This plate carries a fraction collector's drive, dry inside the case. Datum: spindle axis; x right, y rear; mm.

- Pillars, M4: (-24,-24), (64,2), (108,126), (-30,126).
- Bearing housings: spigots 25 at (0,0), 24 at P (93.0,103.3); each three M3 on a 33 circle at 30, 150, 270 degrees.
- Gear studs, 8: (26.8,29.7), (53.5,59.5). Spring pin, 5: (28,80).
- Motor at (-10.7,87.2), turned 97 degrees: pilot 22, M3 on 31 square; slides 8 toward the spindle, 2 away.
- About P, an 8 mm stop pin swings at radius 26 from 254.5 to 297.2 degrees, where it must stop; 237 N.
- Switch screws, M3, about P: radii 25.5 and 44.5, at 142.5 and 185.2 degrees.
- M3 screws pass at (113,70), (36.9,-16.1), (32.4,-23.9).
- Case posts, 8 thick, rise past the plate at (84,-24) and (-46,130); clear them.
- Cable-tie screws, M4, from above: (26.5,48.5), (-12.3,24.3), (-31.3,43.1).
- Grommet (20 hole, 3 panel): (27,108).

600 yearly.

Everything here is a hole in one plane, so the piece is a flat laser-cut blank. Steel S235, 3 mm thick, suits the grommet. It gives an M3 thread six turns and an M4 thread four, so switches and ties need no nuts. Zinc protects it.

The laser cuts the outline, the clearance holes and the slots. The spigot, stud and pin seats are bored and reamed afterwards in one jig, because spigots and studs set the gears' centre distances of 40, 40 and 59 mm.

The stop pin runs in a curved slot 9.2 mm wide. It has 0.6 mm on each side and touches only the ends. There 237 N over 8 x 3 mm is 10 MPa. About 3 mm of steel stays between the slot and the nearest housing screw's hole.

The motor's pilot and four screws get parallel slots with 10 mm of travel. One front corner is cut off at an angle, clear of the case post there; the left edge passes the other post by 4 mm. All corners have a 6 mm radius.

CAD program (build123d, mm):

```python
"""Drive plate."""

import math
from build123d import *

DECK_POST_AT = (113, 70)  # holds the deck down beside the post's seal
PLATE_T = 3
PLATE_OUTLINE = [(-38, -32), (40, -32), (118, 46), (118, 135), (-38, 135)]
DRIVE_PILLARS = [(-24, -24), (64, 2), (108, 126), (-30, 126)]
HOUSING_PCD = 33
HOUSING_PILOT = 25
MOTOR_HOLES = 31
MOTOR_PILOT = 22
MOTOR_IN, MOTOR_OUT = 8, 2  # travel in its slots; the belt passes the pulleys' flanges from 5 inward
BELT_CENTRES, MOTOR_ANGLE = 87.9, 97
MODULE = 1
PINION_TEETH = 20
WHEEL_TEETH = 60
SECTOR_TEETH = 98
STUD_PILOT = 8
FLAG_R = 35
FLAG_ANGLE = -64
STOP_R = 26
STOP_ANGLE = 48
STOP_D = 8
STOP_PLAY = 0.6
PIN_SHANK = 5
SENSOR_HOLES = 19
INDEX_ANGLE = -30
INDEX_R = 36
INDEX_BAR = (8, 16)
INDEX_SCREWS = 9
ANCHOR_AT = (28, 80)
POST_PILOT = 24
GROMMET_AT = (27, 108)
GROMMET_HOLE = 20
LOOM_D = 9
MOTOR_LEADS_D = 3.4
LOOM_TIES, MOTOR_TIE = [((17, 58), -135), ((-24, 31), -120)], ((-42, 44), -95)  # where the bundle passes, and its heading; the screw is on its left
TIE_HEAD = (6.4, 8.8, 4.6)
TIE_EYE = 4.4
TUBES = 100
TUBE_PITCH = 17.3
TUBE_AT_OUTLET = 34  # counted from the rim
POST_ANGLE = 48
ARM_ANGLE = -95
REACH = 123
UP = (Align.CENTER, Align.CENTER, Align.MIN)


def polar(r, angle, about=(0, 0)):
    return (about[0] + r * math.cos(math.radians(angle)), about[1] + r * math.sin(math.radians(angle)))


LAY_PITCH = MODULE * (PINION_TEETH + WHEEL_TEETH) / 2
LAY_AT = [polar(k * LAY_PITCH, POST_ANGLE) for k in (1, 2)]
POST_AT = polar(2 * LAY_PITCH + MODULE * (PINION_TEETH + SECTOR_TEETH) / 2, POST_ANGLE)
MOTOR_AT = polar(BELT_CENTRES, MOTOR_ANGLE)
RATIO = (WHEEL_TEETH / PINION_TEETH) ** 2 * SECTOR_TEETH / PINION_TEETH


def under_outlet(turn):
    """The point of the rack that lies under the outlet when the rack has made this turn."""
    x, y = polar(REACH, ARM_ANGLE - turn / RATIO, POST_AT)
    return polar(math.hypot(x, y), math.degrees(math.atan2(y, x)) - turn)


def next_place(turn, way):
    step = 15 * way
    for _ in range(12):
        step *= TUBE_PITCH / math.dist(under_outlet(turn), under_outlet(turn + step))
    return turn + step


TURNS = [0]  # the rack's turn for each tube
while len(TURNS) < TUBE_AT_OUTLET:
    TURNS.insert(0, next_place(TURNS[0], -1))
while len(TURNS) < TUBES:
    TURNS.append(next_place(TURNS[-1], 1))
SWING = (-TURNS[-1] / RATIO, -TURNS[0] / RATIO)
SECTOR_ANGLE = POST_ANGLE + 180 + 2.5 * 360 / SECTOR_TEETH  # a gap lies on the line of centres
HOME_TURN = INDEX_ANGLE - (POST_ANGLE + 90) - 360
OVERTRAVEL = (TURNS[0] - HOME_TURN) / RATIO  # 4 degrees from the first and last tube to the stops, where the teeth are still in full mesh
STOPS = (SWING[0] - OVERTRAVEL, SWING[1] + OVERTRAVEL)
SENSOR_ANGLES = [SECTOR_ANGLE + FLAG_ANGLE + stop for stop in STOPS]  # on a stop, the flag stands in the middle of its switch
TIES = [*((at, heading, LOOM_D) for at, heading in LOOM_TIES), (*MOTOR_TIE, MOTOR_LEADS_D)]
TIE_SCREWS = [polar(d / 2 + TIE_HEAD[2] + TIE_EYE, heading + 90, at) for at, heading, d in TIES]
HOUSING_SCREWS = [polar(HOUSING_PCD / 2, a) for a in (30, 150, 270)]
INDEX_BAR_AT = polar(INDEX_R + INDEX_BAR[0] / 2, INDEX_ANGLE)
INDEX_BAR_SCREWS = [polar(s * INDEX_SCREWS / 2, INDEX_ANGLE + 90, INDEX_BAR_AT) for s in (-1, 1)]
PLATE_SEATS = [((0, 0), HOUSING_PILOT), (POST_AT, POST_PILOT), *((at, STUD_PILOT) for at in LAY_AT), (ANCHOR_AT, PIN_SHANK)]
SENSOR_SCREWS = [polar(FLAG_R + s * SENSOR_HOLES / 2, a, POST_AT) for a in SENSOR_ANGLES for s in (-1, 1)]
PLATE_THREADS = [*((at, 3) for at in SENSOR_SCREWS), *((at, 4) for at in TIE_SCREWS)]


def plate_blank():
    """The drive plate as cut, before its seats are bored and its threads tapped."""
    stop, play, travel = SECTOR_ANGLE + STOP_ANGLE, math.degrees(STOP_PLAY / STOP_R), MOTOR_IN + MOTOR_OUT
    with BuildSketch() as blank:
        Polygon(*PLATE_OUTLINE, align=None)
        fillet(blank.vertices(), 6)
        with Locations(*DRIVE_PILLARS):
            Circle(2.25, mode=Mode.SUBTRACT)
        with Locations((0, 0), POST_AT), Locations(*HOUSING_SCREWS):
            Circle(1.7, mode=Mode.SUBTRACT)
        with Locations(DECK_POST_AT, *INDEX_BAR_SCREWS):
            Circle(1.7, mode=Mode.SUBTRACT)
        with Locations(GROMMET_AT):
            Circle(GROMMET_HOLE / 2, mode=Mode.SUBTRACT)
        with Locations(Pos(*MOTOR_AT) * Rot(0, 0, MOTOR_ANGLE) * Pos(MOTOR_OUT - travel / 2, 0)):
            SlotCenterToCenter(travel, MOTOR_PILOT + 0.4, mode=Mode.SUBTRACT)
            with GridLocations(MOTOR_HOLES, MOTOR_HOLES, 2, 2):
                SlotCenterToCenter(travel, 3.4, mode=Mode.SUBTRACT)
        with BuildLine(mode=Mode.PRIVATE):
            way = CenterArc(POST_AT, STOP_R, stop + STOPS[0] + play, STOPS[1] - STOPS[0] - 2 * play)
        SlotArc(way, STOP_D + 2 * STOP_PLAY, mode=Mode.SUBTRACT)
    return blank.sketch


blank = plate_blank()
with BuildPart() as plate:
    extrude(blank, PLATE_T, dir=(0, 0, 1))
    for at, d in PLATE_SEATS + PLATE_THREADS:
        with Locations(at):
            Cylinder(d / 2, PLATE_T, align=UP, mode=Mode.SUBTRACT)

result = plate.part
```
